We need a way to draw a hollow spindle down into its two bearings and hold about 500 N of preload for good. It is set by feel: the fitter tightens from below until the spindle's drag rises by 0.05 N m.

The spindle ends in an M46 x 1 male thread, 4.2 mm long, starting 0.5 mm above the bench face. The lower bearing's inner ring starts 5.5 mm above the bench. Its bore is 50 mm and its outside 55.25 mm; the outer ring must not be touched.

Access is through a 55 mm hole in the base, and the part turns with the spindle inside that hole. Nothing may reach the bench. Make 300 a year.

A threaded ring fills the space: M46 x 1 inside, 54 mm outside and 5 mm high. That clears the base's hole by 0.5 mm all round, and its lower face stays 0.5 mm off the bench.

It is turned from free-cutting steel. The thread and the pressing face are cut in one chucking, because a face out of square would tilt the inner ring and make the drag uneven. The face bears on the ring between about 50.6 and 53.4 mm, some 229 mm², so 500 N presses at 2.2 MPa.

The hole leaves no room for a spanner round a hexagon. A 3 mm wide, 1.5 mm deep slot across the lower face takes a two-lug spanner from below. Preload this light will not lock a fine thread by itself, so thread lock holds the setting.

CAD program (build123d, mm):

```python
"""Preload nut. z = 0 is its lower face, 0.5 mm above the bench; the pressing face is on top."""

import math
from collections import namedtuple
from build123d import *

Thread = namedtuple("Thread", "d pitch core clear")
M46_FINE = Thread(46, 1, 45, 47)
EDGE = 0.3  # broken edges
LEDGE_Z = 5.5
SHOULDER_D = 54  # nut and spindle touch the inner rings only
NUT_ROOM_D = 55
SPINDLE_Z = 0.5
NUT_D = SHOULDER_D
NUT_H = LEDGE_Z - SPINDLE_Z
NUT_SLOT_W = 3
NUT_SLOT_H = 1.5
NUT_PROFILE = [(M46_FINE.d / 2, 0), (NUT_D / 2, 0, EDGE), (NUT_D / 2, NUT_H, EDGE), (M46_FINE.d / 2, NUT_H)]


def chamfered(profile):
    """The points of a profile; a corner (a, b, c) is chamfered by c."""
    points = []
    for k, corner in enumerate(profile):
        if len(corner) == 2:
            points.append(corner)
            continue
        for other in (profile[k - 1], profile[(k + 1) % len(profile)]):
            share = corner[2] / math.dist(corner[:2], other[:2])
            points.append(tuple(a + (b - a) * share for a, b in zip(corner[:2], other)))
    return points


LOW = (Align.CENTER, Align.CENTER, Align.MIN)

with BuildPart() as nut:
    with BuildSketch(Plane.XZ):
        Polygon(*chamfered(NUT_PROFILE), align=None)
    revolve(axis=Axis.Z)
    Box(NUT_ROOM_D, NUT_SLOT_W, NUT_SLOT_H, align=LOW, mode=Mode.SUBTRACT)

result = nut.part
```
